This dark panel closes an opening in a robot's front shell, and carries its emergency stop button and a pair of sockets. Heights are above the floor; depths are from the button's seat plane.

- Shell: 3 mm ABS. The opening's half width is 38 mm at its top (580 mm, corners 14 mm), 54 at 455, 71 at 390 and 108 at its lower end, 340. There it runs out into the lidar's slot, whose roof has its top at 340 mm.
- The shell's skin at mid-width lies 2 mm behind the seat plane at 520 mm, 1 mm behind at 435 and 9 mm ahead at 365. The panel sits flush with it.
- Stop button: centre at 550 mm; 22.3 mm hole with notch, panel at most 6 mm thick (IEC 60947-5-1); pressed with 100 N.
- Sockets: centre at 440 mm; cover plate 98 × 28 mm on the seat plane, body 56 × 16 mm, ears 18 mm behind, M3 screws at ±38 mm.
- Lidar: 88 mm in diameter, axis 12 mm ahead, top at 358 mm; keep 4 mm clear.

100 a year.

A curved skin, two flat seats and a hollow meet in one piece here, at 100 a year. Nylon powder printing makes them together; filling and paint give the finish.

The panel fills the opening with a 0.4 mm gap and is flush outside. Behind the shell a flange overlaps the edge by 7 mm and is glued on. The field is 5.5 mm thick, the flange 2.4 mm.

The stop button gets a flat 36 mm seat, 5 mm thick, inside the standard's 6 mm. Its 22.3 mm hole has a 3.2 mm notch, so the button can't turn. Behind the seat a 33 mm recess leaves room for the nut. Behind the button ISO 13850 asks for yellow as far as practicable, which the dark paint alone would miss. So a yellow disc, 50 mm in diameter and centred on the button, is sprayed over it through a mask. It reaches 7 mm past the seat all round, and ends 5 mm below the opening's top.

For the sockets a flat pad of 99 × 29 mm goes 18 mm deep. Their ears rest on its back, and the screws clamp cover plate, pad and sockets together.

At the lower end a domed hollow of 48 mm radius, with 3 mm walls, clears the lidar by 4 mm.

The model, in CadQuery:

```python
"""Recess panel. z is the height above the floor; forward is -y, and the button's seat plane lies at y = -420."""

import math
import cadquery as cq

WALL, DRAFT = 3, 3  # formed and printed covers
BOND = 0.1
CLEAR = {3: 3.4, 4: 4.5, 5: 5.5, 6: 6.6, 8: 9}  # ISO 273
SEAM_Y = -230
CREASE_Z = 808
CREASE_Y = -453
HALF_W = 118
CHEST_R = 15
CHEST_LEAN = 25
BELLY = [(290, 160, -479, 5, 44, 96), (325, 151, -449, 9, 50, 72), (365, 142, -429, 11, 52, 55), (435, 133, -419, 10, 48, 45),
         (520, 127, -418, 9, 47, 40), (606, 122, -418, 8, 53, 36), (686, 119, -422, 6, 64, 29), (747, 118, -434, 3, 77, 22)]
BAY_Z = 340
BAY_Y = -340
RECESS_Z, RECESS_X, RECESS_R = 580, 38, 14
RECESS_TRIM = [(-380, BAY_Z), (-395, 366)]  # y, z: where the panel's flange runs round the corner, it ends square along this line
RECESS_EDGE = [(54, 455), (71, 390), (108, BAY_Z)]  # a straight flank to the first, an arc to the last
LIDAR_Y = -432
LIDAR_D = 88
KVM_Z = 440
KVM_L = 98
KVM_H = 28
KVM_HOLES = (-38, 38)
STOP_Z = 550
PAD_Y, STOP_SEAT, STOP_LUG = -420, 5, (3.2, 13)  # the flat seats of the KVM plate and the stop button; IEC 60947-5-1: panel to 6 thick, with a notch


def polar(centre, r, degrees):
    return centre[0] + r * math.cos(math.radians(degrees)), centre[1] + r * math.sin(math.radians(degrees))


def front_plane(y, z=0):
    """A workplane seen from ahead; its normal points forward."""
    return cq.Workplane("XZ", origin=(0, y, z))


LEAN = math.tan(math.radians(DRAFT))


def nose_outline(z, start, front, bow, corner_x, r):
    """A wire that runs from start along a straight side, round a corner and across a bowed front, and is closed along the seam."""
    centre = (corner_x, front + bow + r)
    side = math.degrees(math.atan2(start[1] - centre[1], start[0] - centre[0]) - math.acos(r / math.dist(start, centre)))
    fore = -90 + 2 * math.degrees(math.atan2(bow, corner_x))
    a, b, c = (polar(centre, r, angle) for angle in (side, (side + fore) / 2, fore))
    left = lambda p: (-p[0], p[1])
    outline = cq.Workplane("XY", origin=(0, 0, z)).moveTo(*start).lineTo(*a).threePointArc(b, c)
    outline = outline.threePointArc((0, front), left(c)) if bow else outline.lineTo(*left(c))
    return outline.threePointArc(left(b), left(a)).lineTo(*left(start)).close().val()


def chest_row(z):
    """A row of the chest: flat in front, with drafted sides."""
    front = CREASE_Y + (z - CREASE_Z) * math.tan(math.radians(CHEST_LEAN))
    return z, HALF_W, front, 0, HALF_W - (SEAM_Y - front - CHEST_R) * LEAN - CHEST_R * math.hypot(1, LEAN), CHEST_R


ROWS = [*BELLY, chest_row(CREASE_Z)]


def slopes(k):
    """How much thicker than the wall a level cut is at row k: at the side and at the front."""
    a, b = ROWS[max(k - 1, 0)], ROWS[k + 1]
    return [math.hypot(1, (b[i] - a[i]) / (b[0] - a[0])) for i in (1, 2)]


def front_section(row, side=0, fore=0):
    z, w, front, bow, corner_x, r = row
    round_in = (side + fore) / 2
    return nose_outline(z, (w - side, SEAM_Y), front + fore, bow, corner_x - side + round_in, r - round_in)


def belly_body(inset=0):
    """The torso ahead of its seam and below the crease."""
    crease = front_section(ROWS[-1], inset, inset / math.cos(math.radians(CHEST_LEAN)))
    sections = [front_section(row, *(inset * s for s in slopes(k))) for k, row in enumerate(BELLY)]
    return cq.Workplane(obj=cq.Solid.makeLoft([*sections, crease]))


def recess_prism(y, grow=0):
    """The bell of the dark panel, run forward from y; it runs out at the roof of the lidar's slot."""
    p0, p1, p2 = ((x + grow, z) for x, z in RECESS_EDGE)
    top = (RECESS_X + grow, RECESS_Z + grow)
    left = lambda p: (-p[0], p[1])
    return (
        front_plane(y)
        .moveTo(*left(top))
        .lineTo(*top)
        .lineTo(*p0)
        .threePointArc(p1, p2)
        .lineTo(*left(p2))
        .threePointArc(left(p1), left(p0))
        .close()
        .extrude(150)
        .edges("|Y")
        .edges(">Z")
        .fillet(RECESS_R + grow)
    )


def scoop(grow):
    """The hollow in the recess panel that stands clear of the lidar."""
    r, top = LIDAR_D / 2 + 4 + grow, KVM_Z - 22 + grow
    return (
        front_plane(LIDAR_Y)
        .moveTo(0, BAY_Z - 10)
        .lineTo(r, BAY_Z - 10)
        .lineTo(r, BAY_Z + 20)
        .tangentArcPoint((6, top), relative=False)
        .lineTo(0, top)
        .close()
        .revolve(360, (0, 0, 0), (0, 1, 0))
    )


def make_recess_panel():
    """Flush in the front shell, with a flange that is bonded behind it."""
    flange = recess_prism(BAY_Y - 15, 7).intersect(belly_body(WALL + BOND))
    bowl = scoop(WALL).intersect(belly_body(1.5))
    trim = (
        cq.Workplane("YZ")
        .polyline([(SEAM_Y, BAY_Z), (SEAM_Y, CREASE_Z), (RECESS_TRIM[1][0], CREASE_Z), *RECESS_TRIM[::-1]])
        .close()
        .extrude(200, both=True)
    )
    below = cq.Workplane("XY", origin=(0, -400, BAY_Z + 0.2)).rect(500, 500).extrude(-100)
    panel = (
        recess_prism(BAY_Y - 20, -0.4)
        .intersect(belly_body())
        .union(flange)
        .cut(belly_body(WALL + 2.5))
        .cut(trim)
        .union(bowl)
        .cut(scoop(0))
        .cut(below)
    )

    kvm = front_plane(PAD_Y, KVM_Z)
    stop = front_plane(PAD_Y, STOP_Z)
    return (
        panel
        .union(kvm.slot2D(KVM_L + 1, KVM_H + 1).extrude(-18))
        .union(stop.circle(36 / 2).extrude(-STOP_SEAT))  # painted yellow, with the skin round it, to a diameter of 50: ISO 13850
        .cut(front_plane(PAD_Y + STOP_SEAT, STOP_Z).circle(33 / 2).extrude(-12))
        .cut(front_plane(PAD_Y, STOP_Z).circle(22.3 / 2).extrude(-12))  # IEC 60947-5-1
        .cut(front_plane(PAD_Y, STOP_Z + STOP_LUG[1] / 2).rect(*STOP_LUG).extrude(-STOP_SEAT))
        .cut(front_plane(PAD_Y, KVM_Z).rect(58, 17).extrude(-20))
        .cut(front_plane(PAD_Y, KVM_Z).pushPoints([(x, 0) for x in KVM_HOLES]).circle(CLEAR[3] / 2).extrude(-20))
    )


result = make_recess_panel()
```
